This part ends a welding robot's forearm and carries its bending head. Origin: bend axis on forearm line; x along the bend axis, y toward the elbow.

- Forearm flange at y 188: 86 mm square, M5 on a 69 mm square, 50 mm spigot 3 mm high, 4 mm dowel at x −35.
- Eight M4 screws beyond it, on a 26.5 mm circle, are tightened from the head's side.
- The head's 88 mm barrel fills x −15 to 35.5; the head swings 100° up and 140° down.
- Reducer: 56 mm body, flange seat at x −27, eight M3 on 66 mm.
- Pivot flange at x 45: 44 mm spigot, four M3 on 53 mm.
- Motor: 60 mm square, 80 mm long, along x at y 105. Its plate seats at x −37.
- Covers close both sides at x ±45.
- Peaks: 43 N m bending, 56 N m rolling.
- 2,000 yearly.

Two cheeks, a motor room and a square neck make one light piece if cast. I use A356, sand-cast flat over one core, which forms the motor's room; a die this deep would not pay at 2,000 a year.

The throat is milled from x −16.5 to 37, 1.5 mm clear of the barrel on each side. This leaves an 8 mm cheek at the pivot and 10.5 mm behind the reducer's seat. Sloped reliefs above and below the throat's back let the head fold.

A 16 mm wall ties the cheeks together between throat and motor. The M4 heads span 26.5 + 7 = 33.5 mm, so a 36 mm hole through that wall lets the driver reach them.

Seats, ledge and both sides are milled after casting. Notches behind the neck's corners let the M5 threads run right through.

CAD program (build123d, mm):

```python
"""Wrist fork."""

import functools
import math
from typing import NamedTuple
from build123d import *

DRAFT = 1.5
STOCK = 3  # machining allowance on castings
LEAD_IN = 0.5
DRILL_POINT, FLAT_DRILL = 140, 25  # larger drills carry inserts and leave a flat floor
PITCH = {3: 0.5, 4: 0.7, 5: 0.8, 6: 1, 8: 1.25, 10: 1.5, 12: 1.75, 16: 2, 22: 1.5}


def on_x(x, y=0, z=0, way=1):
    """A face that looks along x; its own x is y."""
    return Plane((x, y, z), x_dir=(0, 1, 0), z_dir=(way, 0, 0))


def on_y(y, x=0, z=0, way=1):
    return Plane((x, y, z), x_dir=(1, 0, 0), z_dir=(0, way, 0))


def on_z(z, x=0, y=0, way=1):
    return Plane((x, y, z), x_dir=(1, 0, 0), z_dir=(0, 0, way))


def polar(radius, angle, centre=(0, 0)):
    return centre[0] + radius * math.cos(math.radians(angle)), centre[1] + radius * math.sin(math.radians(angle))


def circle(diameter, count, start=0):
    return [polar(diameter / 2, start + 360 * k / count) for k in range(count)]


def box(u0, u1, v0, v1, *radius):
    return [(u0, v0, *radius), (u1, v0, *radius), (u1, v1, *radius), (u0, v1, *radius)]


def rectangle(width, height, *radius):
    return box(-width / 2, width / 2, -height / 2, height / 2, *radius)


def outline(corners, plane=Plane.XY):
    """A sketch through corners (u, v) or (u, v, radius)."""
    area = sum(a[0] * b[1] - b[0] * a[1] for a, b in zip(corners, [*corners[1:], corners[0]]))
    face = Face(Wire.make_polygon([(*c[:2], 0) for c in corners[:: 1 if area > 0 else -1]]))
    for u, v, radius in (c for c in corners if len(c) > 2):
        face = face.fillet_2d(radius, [face.vertices().sort_by_distance((u, v, 0))[0]])
    return plane * face


def drafted(sketch, below, above, plane=Plane.XY, edge=0, draft=DRAFT):
    """A cast body that tapers both ways from its sketch, with rounded far edges."""
    sketch = sketch if isinstance(sketch, Face) else outline(sketch)
    with BuildPart() as body:
        for height, turned_over in ((above, False), (below, True)):
            if height:
                half = Solid.extrude_taper(sketch, (0, 0, height), draft)
                half = half.fillet(edge, half.faces().sort_by(Axis.Z)[-1].edges()) if edge else half
                add(plane * (half.mirror(Plane.XY) if turned_over else half))
    return body.part


def prism(sketch, height, plane=Plane.XY):
    return plane * Solid.extrude(sketch if isinstance(sketch, Face) else outline(sketch), (0, 0, height))


def rod(diameter, low, high, plane=Plane.XY):
    return Solid.make_cylinder(diameter / 2, high - low, plane.offset(low))


def spun(profile, plane=Plane.XY):
    """A profile of (radius, z), revolved."""
    return plane * Solid.revolve(outline(profile, Plane.XZ), 360, Axis.Z)


class Holes(NamedTuple):
    """Drilled, tapped or reamed holes under a face. head: diameter and depth of a counterbore; over: metal above the face; cone: a countersink;
    fine: the pitch of a fine thread."""
    plane: Plane
    points: list
    d: float
    depth: float
    kind: str = "drill"
    through: bool = False
    head: tuple = ()
    over: float = 0
    cone: float = 0
    fine: float = 0

    @property
    def pitch(self):
        return self.fine or PITCH.get(self.d, 0)

    @property
    def drill(self):
        return {"drill": self.d, "ream": self.d - 0.2, "tap": round(self.d - self.pitch + 0.001, 1)}[self.kind]

    @property
    def drilled(self):
        return self.depth + (3 * self.pitch if self.kind == "tap" else 1 if self.through or self.kind == "ream" else 0)

    def cutters(self):
        point = self.drill / 2 / math.tan(math.radians(DRILL_POINT / 2)) * (self.drill <= FLAT_DRILL)
        mouth = [(self.head[0] / 2, self.over), (self.head[0] / 2, -self.head[1]), (self.d / 2, -self.head[1])] if self.head else [(self.d / 2, self.over)]
        mouth = [(self.cone / 2, 0), (self.d / 2, (self.d - self.cone) / 2)] if self.cone else mouth
        step = [(self.d / 2, -self.depth), (self.drill / 2, -self.depth)] if self.kind != "drill" else []
        one = spun([(0, self.over), *mouth, *step, (self.drill / 2, -self.drilled), (0, -self.drilled - point)])
        return [self.plane.location * Pos(*p) * one for p in self.points]

    def threads(self):
        ends = [[list(self.plane.from_local_coords((*p, z))) for z in (0, -self.depth)] for p in self.points]
        return [{"male": False, "d": self.d, "pitch": self.pitch, "from": a, "to": b} for a, b in ends]


def tapped(plane, points, size, depth, through=False, fine=0):
    return Holes(plane, points, size, depth, "tap", through, fine=fine)


def reamed(plane, points, d, depth, through=False):
    return Holes(plane, points, d, depth, "ream", through)


class Bore(NamedTuple):
    """A stepped seat under a face: (diameter, depth) from the mouth inward, each step with a lead-in."""
    plane: Plane
    steps: list
    over: float = 0

    def cutters(self):
        profile, top = [(0, self.over)], self.over
        for d, depth in self.steps:
            profile += [(d / 2, top)] if top > 0 else [(d / 2 + LEAD_IN, top), (d / 2, top - LEAD_IN)]
            profile.append((d / 2, top := -depth))
        return [spun([*profile, (0, top)], self.plane)]


class Flat(NamedTuple):
    """A machined face, open all round; a spigot of diameter island may stay on it."""
    plane: Plane
    corners: list
    over: float
    island: float = 0

    def cutters(self):
        layer = prism(self.corners, self.over, self.plane)
        return [layer - rod(self.island, 0, self.over, self.plane) if self.island else layer]


class Pocket(NamedTuple):
    """A milled pocket, from its floor up."""
    plane: Plane
    corners: list
    over: float

    def cutters(self):
        return [prism(self.corners, self.over, self.plane)]


ZERO_KEY = 4


def machine(*features):
    for feature in features:
        add(feature.cutters(), mode=Mode.SUBTRACT)


class Wave(NamedTuple):
    """A strain wave unit with a crossed roller bearing. Its flange stands on z = 0; the output looks up."""
    name: str
    grams: int
    ratio: int
    flange: float
    thickness: float
    points: list
    body: float
    depth: float
    face: float
    output: float
    output_foot: float
    face_points: list
    shaft: float
    pilot: float
    dowel: tuple = ()


BEND_GEARING = Wave("strain wave reducer, full-length cup unit 17 with input shaft and crossed roller bearing, 80 to 1, 22 N m", 680, 80,
                    74, 6, circle(66, 8, 22.5), 56, 9, 30, 46, 6, circle(30, 8), 8, 4, polar(19, 22.5))
WRIST_DOWEL = 4
FORK_END, FORK_SQUARE, FORK_SPIGOT = 188, 86, 50
FORK_POINTS, FORK_DOWEL_RADIUS, FORK_DOWEL_ANGLE = rectangle(69, 69), 35, 180
ROLL_FLANGE_PLAN = rectangle(FORK_SQUARE, FORK_SQUARE, 10)
FORK_HALF, FORK_RADIUS, OVAL_CENTRES = 45, 46, 126
THROAT_LEFT, THROAT_RIGHT, THROAT_BACK = -16.5, 37, 54
WRIST_STOCK, FORK_BORE, FORK_ACCESS, FORK_WALL = 1.5, 38, 36, 70
BEND_ZERO = polar(37, 135)  # at the bend's zero, a gauge pin goes through the cheek into the head
BEND_SEAT, BEND_LEDGE = on_x(-27, way=-1), on_x(-37, way=-1)
PIVOT_PILOT = 44
COVER_POINTS = [(-41.5, 0), (36, 41.5), (36, -41.5), polar(41.5, 48, (OVAL_CENTRES, 0)), polar(41.5, -48, (OVAL_CENTRES, 0))]
FORK_THREADS = tapped(on_y(FORK_END), FORK_POINTS, 5, 11, True)
FORK_DOWEL = reamed(on_y(FORK_END), [polar(FORK_DOWEL_RADIUS, FORK_DOWEL_ANGLE)], WRIST_DOWEL, 6)
BEND_CASE_THREADS = tapped(BEND_SEAT, BEND_GEARING.points, 3, 7)
BEND_PLATE_THREADS = tapped(BEND_LEDGE, [(64, 20), (64, -20), (148, 12), (148, -12)], 4, 7.5)
PIVOT_THREADS = tapped(on_x(FORK_HALF), circle(53, 4, 45), 3, FORK_HALF - THROAT_RIGHT, True)
RIGHT_COVER_THREADS = tapped(on_x(FORK_HALF), COVER_POINTS, 4, 8, True)
LEFT_COVER_THREADS = tapped(on_x(-FORK_HALF, way=-1), COVER_POINTS, 4, 8)
FORK_CUTS = [
    *[Flat(on_x(way * FORK_HALF, way=way), box(-50, 180, -50, 50), 5) for way in (1, -1)],
    Bore(on_x(-FORK_HALF, way=-1), [(BEND_GEARING.flange + 1, 18), (BEND_GEARING.body, 31)]),
    Pocket(BEND_LEDGE, [(55, -35, 10.5), (159, -35, 30), (159, 35, 30), (55, 35, 10.5)], 8),
    BEND_CASE_THREADS, BEND_PLATE_THREADS, LEFT_COVER_THREADS,
    Bore(on_x(FORK_HALF), [(PIVOT_PILOT, 9)]), PIVOT_THREADS, RIGHT_COVER_THREADS,
    Flat(on_y(FORK_END), rectangle(92, 92), 5),
    Bore(on_y(FORK_END), [(FORK_SPIGOT, 4), (FORK_BORE, 34)]), FORK_THREADS, FORK_DOWEL,
    # The driver reaches the roll flange's screws through the wall behind the throat
    Holes(on_y(FORK_WALL), [(0, 0)], FORK_ACCESS, FORK_WALL - THROAT_BACK + 6, through=True, over=2),
    *[tapped(face, [(0, 0)], 5, 8) for face in (on_z(-FORK_SQUARE / 2, 0, 156, -1), on_x(FORK_SQUARE / 2, 180))],  # for a user's cable clamps
    reamed(on_x(FORK_HALF), [BEND_ZERO], ZERO_KEY, FORK_HALF - THROAT_RIGHT + WRIST_STOCK, True),
    *[Pocket(on_z(-0.5 * way, way=way), box(THROAT_LEFT, THROAT_RIGHT, -60 * way, THROAT_BACK * way, 6.2), FORK_RADIUS + 1) for way in (1, -1)],
]


@functools.cache
def fork_outside():
    side, left, right = FORK_HALF + STOCK, THROAT_LEFT + WRIST_STOCK + 1, THROAT_RIGHT - WRIST_STOCK - 1
    plan = [(-side, -60), (left, -60), (left, THROAT_BACK), (right, THROAT_BACK), (right, -60), (side, -60), (side, 180), (-side, 180)]
    with BuildPart() as neck:
        extrude(outline(ROLL_FLANGE_PLAN, on_y(OVAL_CENTRES)), FORK_END + 6 - OVAL_CENTRES)
        add(drafted(box(0.1 - FORK_SQUARE / 2, FORK_SQUARE / 2 - 0.1, 100, FORK_END + STOCK), 50, 50), mode=Mode.INTERSECT)
        for x in (-43, 43):  # notches behind the corner screws
            notch = box(x - 15, x + 15, 156, FORK_END - 10, 5)
            add([drafted(notch, 18, 0, on_z(46)), drafted(notch, 0, 18, on_z(-46))], mode=Mode.SUBTRACT)
    with BuildPart() as fork:
        with BuildSketch(on_x(0, OVAL_CENTRES / 2)):
            SlotCenterToCenter(OVAL_CENTRES, 2 * FORK_RADIUS)
        extrude(amount=side + 2, both=True)
        add(drafted(plan, 50, 50, draft=1.2), mode=Mode.INTERSECT)
        for start, end, back in ((-24, -50, 26), (31, 50, 15)):  # reliefs that let the head fold back, below and above
            relief = [(THROAT_BACK - 4, start), (THROAT_BACK + back, end), (THROAT_BACK - 4, end)]
            add(prism(relief, THROAT_RIGHT - THROAT_LEFT, on_x(THROAT_LEFT)), mode=Mode.SUBTRACT)
        add(neck.part)
    return fork.part


def fork_room():
    """The bend motor's room."""
    with BuildPart() as room:
        add(prism(box(71, 141, -34, 34, 9), 60, on_x(-70)))
        add(prism([(FORK_WALL, -36, 9), (162, -36, 34), (162, 36, 34), (FORK_WALL, 36, 9)], 95, on_x(-25)))
    return room.part


with BuildPart() as fork:
    add(fork_outside())
    add(fork_room(), mode=Mode.SUBTRACT)
    machine(*FORK_CUTS)

result = fork.part
```
